A vacuum gauge has a ring magnet unit round its steel shank, and this part holds and covers it. The stack's front face is the datum: two magnets of 50 x 28.5 x 7 mm with a 5 mm steel spacer between them, 19 mm long and 191 g in all. The shank is 27.95 mm in diameter and has a 90 degree conical seat, 1.8 mm deep, 22.15 mm behind the datum, to locate the unit. A fixed shoulder of 30 mm diameter stands 0.2 mm ahead of the datum, and the next part begins 25 mm behind it. The outside may reach 60 mm diameter. During bake-out the magnets come to about 110 °C. The part must not draw off the magnets' flux, and it is visible on the finished instrument; 3,000 a year.

Steel would shunt the flux, so I turn the part from 6061-T6 aluminium tube and leave it bright.

It is a cup, open to the front. The pocket is 50.4 mm wide, which leaves 0.2 mm round the magnets for a soft silicone adhesive that gives as the aluminium outgrows them. It is 19.5 mm deep; the spare 0.5 mm is a glue bed that takes up scatter in the stack, so the front magnet can be set flush. The fixed shoulder, wider than the magnets' bore, then cages them.

The outside is 53 mm, a wall of 1.3 mm. All the holding is done by the rear wall, 5.3 mm thick and bored 28 mm for the shank. It takes a radial M3 cone-point screw in line with the seat, with a 3.4 mm clearance well above the thread; the screw ends below the surface. At 24.8 mm long, the part has 0.2 mm free at each end.

CAD program (OpenSCAD, mm):

```openscad
// Sleeve.

$fn = 192;

NECK_D = 28;
GAP = 0.2;
SLEEVE_D = 53;
SLEEVE_L = 25 - GAP;
SLEEVE_BORE = 50.4;
SLEEVE_EDGE = 0.5;
POCKET_EDGE = 0.2;
MAGNET_L = 7;
SPACER_T = 5;
GLUE_BED = 0.5;
POCKET_L = 2 * MAGNET_L + SPACER_T + GLUE_BED;
SLEEVE_SCREW = (POCKET_L + SLEEVE_L) / 2;  // from the sleeve's front
M3 = 3;
M3_CLEAR = 3.4;
SET_WELL = 4;
eps = 0.01;

module ring(outside, bore, length, edge) {
    ro = outside / 2;
    ri = bore / 2;
    rotate_extrude()
        polygon([
            [ri + edge, 0],
            [ro - edge, 0],
            [ro, edge],
            [ro, length - edge],
            [ro - edge, length],
            [ri + edge, length],
            [ri, length - edge],
            [ri, edge]
        ]);
}

// On the underside of a round piece, facing out.
module from_below(radius, z) {
    translate([0, -radius, z])
        rotate([90, 0, 0])
            children();
}

module pocket() {
    translate([0, 0, -eps])
        cylinder(h = POCKET_L + eps, d = SLEEVE_BORE);
    translate([0, 0, -eps])
        cylinder(h = POCKET_EDGE + eps,
                 r1 = SLEEVE_BORE / 2 + POCKET_EDGE + eps,
                 r2 = SLEEVE_BORE / 2);
}

module set_screw_hole() {
    translate([0, 0, -SLEEVE_D / 2])
        cylinder(h = SLEEVE_D / 2, d = M3);
    translate([0, 0, -SET_WELL])
        cylinder(h = SET_WELL + eps, d = M3_CLEAR);
}

module sleeve() {
    difference() {
        ring(SLEEVE_D, NECK_D, SLEEVE_L, SLEEVE_EDGE);
        pocket();
        from_below(SLEEVE_D / 2, SLEEVE_SCREW)
            set_screw_hole();
    }
}

sleeve();
```
